Users of a portable chiller pour distilled water in through a neck in its roof, and this part closes that neck, comes off by hand without tools, and is loosened to let air in when the tank is drained. The neck ends 19.8 mm above the roof and has an outside thread, 36 mm across with 3 mm pitch, over its top 18 mm; a rubber grommet round it has a rim 45 mm across and 1.5 mm high, which this part should cover without touching. A rubber disc, 36.5 mm across and 2 mm thick, has to stay inside it and be squeezed by 0.3 mm on the neck's end, against 0.05 bar at most; yearly need is 3,000.

The thread, the grip and the seat for the disc can all come from one injection moulding, made on a core that unscrews. The material is ABS because it takes plating well; the outside is chromed.

The bore is 19.5 mm deep under a 2.5 mm top. With the disc squeezed to 1.7 mm, the cap's lower edge stops 2 mm above the roof, 0.5 mm clear of the grommet. The disc is 0.5 mm wider than the 36 mm bore, so it stays behind the thread when the cap is off. About six turns free the cap.

Six flats, 41 mm across, give wet fingers a hold, and their corners are rounded to 44 mm. The wall behind the flats is still about 2.3 mm. A round band at the foot, 45 mm across and 6 mm high, covers the grommet's rim. Pressure hardly matters: 0.005 N/mm² × 1,018 mm² = 5 N. The sides taper by 0.6° to leave the mould.

The part in CadQuery (millimetres):

```python
"""Fill cap, upright; z = 0 is its lower edge, 2 mm above the roof when closed."""

import math

import cadquery as cq

CAP_WALL = 2.5
FILL_D = 44
FILL_FLATS = 41
FILL_BAND = (45, 6)
FILL_H = 22
NECK_D = 36

band, h = FILL_BAND[0] / 2, FILL_BAND[1]

grip = (
    cq.Sketch()
    .circle(FILL_D / 2)
    .regularPolygon(FILL_FLATS / 2 / math.cos(math.pi / 6), 6, mode="i")
    .clean()
)

rim = (
    cq.Workplane("XZ")
    .polyline([(0, 0), (band, 0), (band - 0.15, h - 1), (band - 1, h), (0, h)])
    .close()
    .revolve(360, (0, 0), (0, 1))
)

neck = cq.Workplane("XY").circle(NECK_D / 2).extrude(FILL_H - CAP_WALL)

cap = (
    cq.Workplane("XY")
    .transformed(rotate=(0, 0, 30))
    .placeSketch(grip)
    .extrude(FILL_H, taper=0.6)
    .faces(">Z")
    .edges()
    .chamfer(1)
    .union(rim)
    .cut(neck)
)

result = cap
```
